- Upper cover on a robot's end face. It also forms the ceiling of the open slot that the scanners look through.
- Datum: centreline of the face, height over the floor, depth inward from the cover's outer face.
- Top plate's underside at 359 mm; slot begins below 300 mm.
- Corner covers begin at ±857.5 mm.
- A threaded M5 rail lies 2 mm deep, heights 329 to 359.
- The slot's rear wall is 57 mm deep. On it sits a radio aerial, 234 mm long, centred at +685 mm and height 296.5; metal must keep clear of it.
- The frame is welded, so threads may be up to 3 mm out along the face; the rail's height is set to the cover.
- Light knocks only, dry hall.
- 80 a year.

A face and a ceiling at right angles make an L, so this is one 2 mm DC01 sheet, laser-cut and bent once, then powder coated.

The face is 58.5 mm high and stops 0.5 mm under the top plate. It is 1,713 mm long, which leaves a 1 mm seam to each corner cover. The lower flange runs back to 55 mm depth, 2 mm short of the rear wall, so the band goes on without scraping it.

Five M5 screws hold it, 409 mm apart at height 343.5, in the rail's middle part. Their holes are slots of 12 x 5.5 mm lying along the band, which allow 3.5 mm each way along it but only 0.25 mm in height.

Steel close to an aerial disturbs it. Over 274 mm, 20 mm more than the aerial at each end, the flange is cut back by 40 mm. The 15 mm that remains in front keeps the bent edge whole.

The part in build123d (millimetres):

```python
"""End band. Seen from outside, x runs to the right from the face's centreline, y is the height over the floor and z points out from the outer face, so depths are negative."""

from build123d import *

CENTRE = [(0, 0)]


def spread(half, count):
    return [half * (2 * k / (count - 1) - 1) for k in range(count)]


HALF_W = 1050
HALF_L = 1500
SHEET, BEND_R = 2, 2
SEAM, SEAM_GAP = 193, 1  # from the corner
UPPER_Z = 300
TOP_Z = 359
LINER_IN = 57
SILL_IN = LINER_IN - 2
COVER_SLOT = (12, 5.5)
BAND_SCREW_Z = 343.5
BAND_SCREW_IN = 232
BAND_SCREWS = {HALF_W: 5, HALF_L: 7}
AERIAL, AERIAL_AT = (234, 7, 1.5), (685, 296.5)
AERIAL_ROOM = (20, 40)


def band_screws(half):
    return [(x, BAND_SCREW_Z) for x in spread(half - BAND_SCREW_IN, BAND_SCREWS[half])]


def block(length, width, z0, z1, at=CENTRE, mode=Mode.ADD):
    with Locations(*[(x, y, (z0 + z1) / 2) for x, y in at]):
        Box(length, width, z1 - z0, mode=mode)


def folded(plane, points, thickness, radius):
    """The section of a bent sheet, from its middle line and inside radius."""
    with BuildSketch(plane) as section:
        with BuildLine():
            FilletPolyline(*points, radius=radius + thickness / 2)
        trace(line_width=thickness)
    return section.sketch


def panel_half(half):
    return half - SEAM - SEAM_GAP / 2


def slots(plane, points):
    with BuildSketch(plane) as sketch:
        with Locations(*points):
            SlotOverall(*COVER_SLOT)
    return sketch.sketch


half = HALF_W

low, skin = UPPER_Z + SHEET / 2, -SHEET / 2
with BuildPart() as cover:
    extrude(folded(Plane.YZ, [(TOP_Z - SEAM_GAP / 2, skin), (low, skin), (low, -SILL_IN)], SHEET, BEND_R), panel_half(half), both=True)
    extrude(slots(Plane.XY, band_screws(half)), -SHEET, mode=Mode.SUBTRACT)
    if half == HALF_W:
        block(AERIAL[0] + 2 * AERIAL_ROOM[0], 2 * SHEET, -SILL_IN, AERIAL_ROOM[1] - SILL_IN, [(AERIAL_AT[0], low)], Mode.SUBTRACT)

result = cover.part
```
